This panel closes the back of a vacuum packing machine and lets cooling air through to a 550 W pump motor, while keeping fingers out. Taking the opening's centre as datum, the opening is 300 mm wide and 340 mm high between two flat steel flanges, each 95 mm wide; M4 threads wait in the flanges at 158 mm left and right, at heights of -100, 0 and +100 mm. A protective earth lead with an M6 ring tag arrives inside, 135 mm to the right and 85 mm below centre as seen from behind. The kitchen is damp and the machine is wiped wet; service staff remove the panel now and then. We need 2,000 a year.

The panel carries no load beyond knocks, so 1.21 mm 304 stainless is enough, and it needs no paint in a damp kitchen. At 332 x 336 mm it laps each flange by 16 mm and leaves 2 mm free at top and bottom.

Air passes through 64 slots of 50 x 5 mm, about 157 cm² in all. A finger doesn't pass a 5 mm slot. All slots are alike and stand in a plain grid, so a turret punch makes each with one hit of one tool in a sheared blank. Webs of 10 and 12 mm keep the sheet stiff between them, and the whole field lies inside the 300 mm opening, where no flange covers it.

Six 5 mm holes give the M4 screws 0.5 mm of play all round. Where the earth lead arrives, an M6 stainless stud is welded to the inner face by capacitor discharge. A pressed-in M6 stud needs sheet at least 1.6 mm thick. This sheet is 0.39 mm too thin for one, so the stud could turn under its nut or pull out, and the panel would lose its earth. The welded stud needs no hole, and suits sheet down to about a tenth of its diameter, 0.6 mm. It stands 10 mm inward, of which the ring tag, a lock washer and a nut take about 7 mm.

CAD program (CadQuery, mm):

```python
"""Rear cover."""

import cadquery as cq

SIDES = (-1, 1)
HEIGHT = 340
BOTTOM = 15  # the feet's height
COVER_W, COVER_H, COVER_T, COVER_Z, COVER_HOLE = 332, 336, 1.21, BOTTOM + HEIGHT / 2, 5
COVER_SCREWS = [(s * 158, COVER_Z + k * 100) for s in SIDES for k in (-1, 0, 1)]
VENT_L, VENT_W, VENT_PITCH, VENT_COUNT = 50, 5, (62, 15), (4, 16)
COVER_EARTH = (135, 100)
EARTH_D, EARTH_L = 6, 10  # M6 stud, welded on: the sheet is too thin for a pressed-in one
COVER_HOLES = [(y, z - COVER_Z) for y, z in COVER_SCREWS]

cover = (
    cq.Workplane("XY")
    .rect(COVER_W, COVER_H)
    .rarray(*VENT_PITCH, *VENT_COUNT)
    .slot2D(VENT_L, VENT_W)
)
cover = cover.pushPoints(COVER_HOLES).circle(COVER_HOLE / 2)
cover = cover.extrude(COVER_T)

# The earth stud stands on the inner face, z = 0, and points into the machine
stud = (
    cq.Workplane("XY")
    .center(COVER_EARTH[0], COVER_EARTH[1] - COVER_Z)
    .circle(EARTH_D / 2)
    .extrude(-EARTH_L)
)

result = cover.union(stud)
```
